A forked arm on a hand tool turns a few degrees on a lug whenever the tool is adjusted, and is never taken off. Please design the permanent pin that joins them.

Set the datum at the middle of the lug. The lug is 7 mm thick with a 5.5 mm hole. The arm's two cheeks lie outside it, from 3.6 mm to 7 mm either side of the datum, also with 5.5 mm holes. The outer faces are flat round the holes.

The side load on the lug is 2.7 kN, shared by the two cheeks; there is no pull along the pin. The arm must still turn after the pin is set. Both pieces are hardened steel and are painted together with the pin afterwards. The tool is used outdoors. 50,000 a year.

A permanent joint that sees only side load can be a plain rivet. The shank is 5.38 mm, 0.12 mm under the holes, so the arm still turns as long as setting the pin does not swell it. Two shear planes share the load: 2,700/(2 x 22.7) = 59 MPa, low enough for soft steel.

Soft is also what the second head needs. I use 23MnB4 wire and leave it unhardened: one head is made on the header, the other is formed in place by orbital riveting, over the 14 mm across the cheeks. A straight press stroke would swell the soft shank until it filled the holes, and could pinch the cheeks onto the lug, which has only 0.1 mm on each side. The orbiting tool works the pin's end with a fraction of that force and leaves the play. The hardened arm and lug keep their shape while that happens.

Nothing pulls along the pin, so the heads can be small: 6.5 mm across and 1.3 mm high, with edges rounded to 0.9 mm. They only keep the pin from walking out.

The model, in CadQuery:

```python
"""Arm rivet."""

import cadquery as cq

RIVET_HEAD_D, RIVET_HEAD_H, RIVET_EDGE = 6.5, 1.3, 0.9
RIVET_D, RIVET_PLAY = 5.5, 0.12
ARM_T = 14

head = (
    cq.Workplane("XY", origin=(0, 0, ARM_T / 2))
    .circle(RIVET_HEAD_D / 2)
    .extrude(RIVET_HEAD_H)
    .faces(">Z")
    .edges()
    .fillet(RIVET_EDGE)
)

rivet = (
    cq.Workplane("XY")
    .circle((RIVET_D - RIVET_PLAY) / 2)
    .extrude(ARM_T / 2, both=True)
    .union(head)
    .union(head.mirror("XY"))
)

result = rivet
```
